This part closes the drive end of a small servo motor and bolts it to a gearbox, which has a 56 H7 bore 25 mm deep with a 2 mm mouth chamfer, four M6 threads on a 68 mm square and a 63 x 2.5 face O-ring. Measured from the mounting face, it holds a 20 x 42 x 12 bearing from 7 mm ahead to 5 mm behind, with a 27 mm circlip turning just ahead of it, and a 32 x 7 oil seal ending 20.5 mm ahead; a 58.5 mm keeper clamps the bearing with three M3 screws on a 49 mm circle. The motor housing starts 8 mm behind the face, with a 71 H6 register 3.5 mm deep and M4 threads at 34.5 and 21 mm from the centre planes, repeated every 90°; the bearing brings 1.4 kN radial and 0.4 kN axial, and 3,000 are needed a year.

The outline, boss and recess would waste much metal if milled from solid. At 3,000 a year I die-cast it in A380 with 1.5° draft, then turn the seats.

The boss is 21 mm long. A ring recess 8 mm deep leaves walls of 3 and 4 mm at its mouth instead of a 12 mm lump that would shrink in casting; four ribs tie them together.

The bearing seat is 11.8 mm deep, so the ring stands 0.2 mm proud and the keeper really clamps it. A 36 mm shoulder takes thrust the other way and clears the circlip.

The O-ring groove, 64 to 71 mm across and 1.9 mm deep, squeezes the ring by 0.6 mm. The M4 heads sink into 4.4 mm counterbores, below the mounting face. Only 0.4 mm of land remains there between counterbore and groove, so these positions need care. A 70.98 mm spigot centres the housing.

CAD program (build123d, mm):

```python
"""Front flange."""

import math
from build123d import *

PITCH = {3: 0.5, 4: 0.7}
CLEAR = {3: 3.4, 4: 4.5, 6: 6.6}
LEAD_IN = 0.5
EDGE_BREAK = 0.3
PILOT_PLAY = 0.02
FLANGE_W, FLANGE_T, FLANGE_CORNER, FLANGE_CORNER_R = 86, 8, 8, 6
CAST_DRAFT = 1.5
MOUNT_SQUARE, MOUNT_SINK_D = 68, 7.8
BOSS_D, BOSS_L, BOSS_BLEND = 56, 21, 1.5
RECESS_ID, RECESS_OD, RECESS_DEPTH, RECESS_TAPER = 40, 50, 8, 0.5
BOSS_RIBS, BOSS_RIB_W, BOSS_RIB_SUNK, BOSS_RIB_DRAFT, BOSS_RIB_R = 4, 3.5, 2.5, 5, 0.6
O_GROOVE_ID, O_GROOVE_OD, O_GROOVE_DEPTH = 64, 71, 1.9  # takes the gearbox's O-ring 63 x 2.5, stretched onto its inner wall
O_GROOVE_EDGE = 0.2
SEAL_D = 32
SEAL_SEAT = 7.5
SEAL_STOP_D, SEAL_STOP_X = 29, -11
FRONT_BEARING = (20, 42, 12)  # 6004: bore, outside, width
FRONT_BEARING_X, FRONT_SHOULDER_D = -7, 36
KEEPER_X = FRONT_BEARING_X + FRONT_BEARING[2]
CLAMP_PROUD = 0.2  # a clamped ring stands this far out of its seat, more than a bearing's width may fall short
FLANGE_POCKET_D = 60
SPIGOT_D, SPIGOT_L = 71, 3
CASE_SCREW = (34.5, 21)
CASE_SCREWS = [tuple(Vector(CASE_SCREW).rotate(Axis.Z, 90 * k))[:2] for k in range(4)]
CASE_BORE_D, CASE_BORE_DEPTH = 8, 4.4
KEEPER_CIRCLE = 49
KEEPER_ANGLES = (90, 210, 330)
KEEPER_THREAD, KEEPER_DRILL = 9, 11


def polar(radius, angle):
    return radius * math.cos(math.radians(angle)), radius * math.sin(math.radians(angle))


def on_circle(diameter, angles, z=0):
    return [(*polar(diameter / 2, a), z) for a in angles]


def section(corners):
    """Half section of a round piece. A corner is (r, z), or (r, z, "C", chamfer), or (r, z, "R", radius)."""
    with BuildSketch(Plane.XZ) as sketch:
        Polygon(*[c[:2] for c in corners], align=None)
        for r, z, kind, size in (c for c in corners if len(c) == 4):
            (chamfer if kind == "C" else fillet)(sketch.vertices().sort_by_distance((r, z, 0))[0], size)
    return sketch.sketch


def tapped_holes(places, size, thread, drill):
    """Blind tapped holes, down the -z of each place."""
    with Locations(*places):
        Cylinder(size / 2, thread, align=(Align.CENTER, Align.CENTER, Align.MAX), mode=Mode.SUBTRACT)
        Cylinder((size - PITCH[size]) / 2, drill, align=(Align.CENTER, Align.CENTER, Align.MAX), mode=Mode.SUBTRACT)


def end_edges(body):
    """The edges of both end faces of a plain extrusion."""
    levels = body.edges().group_by(Axis.Z)
    return levels[0] + levels[-1]


def from_front(points):
    return [Location(p, (180, 0, 0)) for p in points]


def flange_outline():
    with BuildSketch() as sketch:
        Rectangle(FLANGE_W, FLANGE_W)
        chamfer(sketch.vertices(), FLANGE_CORNER)
        fillet(sketch.vertices(), FLANGE_CORNER_R)
    return sketch.sketch


BOSS_RECESS = [(RECESS_ID / 2, -BOSS_L, "C", EDGE_BREAK), (RECESS_ID / 2 + RECESS_TAPER, RECESS_DEPTH - BOSS_L, "R", 1.2),
               (RECESS_OD / 2 - RECESS_TAPER, RECESS_DEPTH - BOSS_L, "R", 1.2), (RECESS_OD / 2, -BOSS_L, "C", EDGE_BREAK)]
BOSS_OUTSIDE = [(BOSS_D / 2, -BOSS_L, "C", LEAD_IN), (BOSS_D / 2, 0, "R", BOSS_BLEND)]
SEAL_SEAT_BORE = [(SEAL_D / 2, -BOSS_L, "C", LEAD_IN), (SEAL_D / 2, SEAL_SEAT - BOSS_L), (SEAL_STOP_D / 2, SEAL_SEAT - BOSS_L), (SEAL_STOP_D / 2, SEAL_STOP_X)]
FLANGE_SPIGOT = [((SPIGOT_D - PILOT_PLAY) / 2, FLANGE_T + SPIGOT_L, "C", LEAD_IN), ((SPIGOT_D - PILOT_PLAY) / 2, FLANGE_T)]
FLANGE_BORE = [(FLANGE_POCKET_D / 2, FLANGE_T + SPIGOT_L, "C", LEAD_IN), (FLANGE_POCKET_D / 2, KEEPER_X - CLAMP_PROUD, "R", 0.8),
               (FRONT_BEARING[1] / 2, KEEPER_X - CLAMP_PROUD, "C", LEAD_IN), (FRONT_BEARING[1] / 2, FRONT_BEARING_X),
               (FRONT_SHOULDER_D / 2, FRONT_BEARING_X), (FRONT_SHOULDER_D / 2, SEAL_STOP_X, "R", 0.8)]
MOUNT_HOLES = [(x * MOUNT_SQUARE / 2, y * MOUNT_SQUARE / 2) for x, y in ((1, 1), (-1, 1), (-1, -1), (1, -1))]
KEEPER_HOLES = on_circle(KEEPER_CIRCLE, KEEPER_ANGLES, KEEPER_X - CLAMP_PROUD)


def boss_ribs():
    """The ribs across the boss's recess, seen at its floor."""
    with BuildSketch(Plane.XY.offset(RECESS_DEPTH - BOSS_L)) as sketch:
        with PolarLocations((RECESS_ID + RECESS_OD) / 4, BOSS_RIBS, 180 / BOSS_RIBS):
            Rectangle((RECESS_OD - RECESS_ID) / 2 + 2, BOSS_RIB_W)
    return sketch.sketch


def rib_roots(body):
    """The edges where the ribs' flanks meet the recess."""
    flanks = body.faces().filter_by(lambda face: abs(face.normal_at().Z + math.sin(math.radians(BOSS_RIB_DRAFT))) < 1e-4)
    return [edge for flank in flanks for edge in flank.edges().sort_by(Axis.Z)[1:]]


with BuildPart() as flange:
    extrude(Plane.XY.offset(FLANGE_T) * flange_outline(), amount=-FLANGE_T, taper=CAST_DRAFT)
    chamfer(end_edges(flange), EDGE_BREAK)
    Cylinder(BOSS_D / 2, 4 * FLANGE_T, mode=Mode.SUBTRACT)
    with BuildSketch(Plane.XY.offset(KEEPER_X - 1)):
        Circle(FLANGE_POCKET_D / 2 + 1)
    extrude(amount=FLANGE_T, mode=Mode.SUBTRACT)
    hub = [*SEAL_SEAT_BORE[::-1], *BOSS_RECESS, *BOSS_OUTSIDE, (FLANGE_SPIGOT[1][0], 0), FLANGE_SPIGOT[0], *FLANGE_BORE]
    revolve(section(hub), Axis.Z)
    extrude(boss_ribs(), amount=BOSS_RIB_SUNK - RECESS_DEPTH, taper=BOSS_RIB_DRAFT)
    fillet(rib_roots(flange), BOSS_RIB_R)
    with BuildSketch():
        Circle(O_GROOVE_OD / 2)
        Circle(O_GROOVE_ID / 2, mode=Mode.SUBTRACT)
    extrude(amount=O_GROOVE_DEPTH, mode=Mode.SUBTRACT)
    chamfer(flange.edges(Select.LAST).group_by(Axis.Z)[0], O_GROOVE_EDGE)
    with Locations(*from_front([(*p, 0) for p in MOUNT_HOLES])):
        CounterSinkHole(CLEAR[6] / 2, MOUNT_SINK_D / 2, counter_sink_angle=90)
    chamfer(flange.edges(Select.LAST).group_by(Axis.Z)[-1], EDGE_BREAK)
    with Locations(*from_front([(*p, 0) for p in CASE_SCREWS])):
        CounterBoreHole(CLEAR[4] / 2, CASE_BORE_D / 2, CASE_BORE_DEPTH)
    chamfer(flange.edges(Select.LAST).group_by(Axis.Z)[0], EDGE_BREAK)
    tapped_holes(KEEPER_HOLES, 3, KEEPER_THREAD, KEEPER_DRILL)

result = flange.part
```
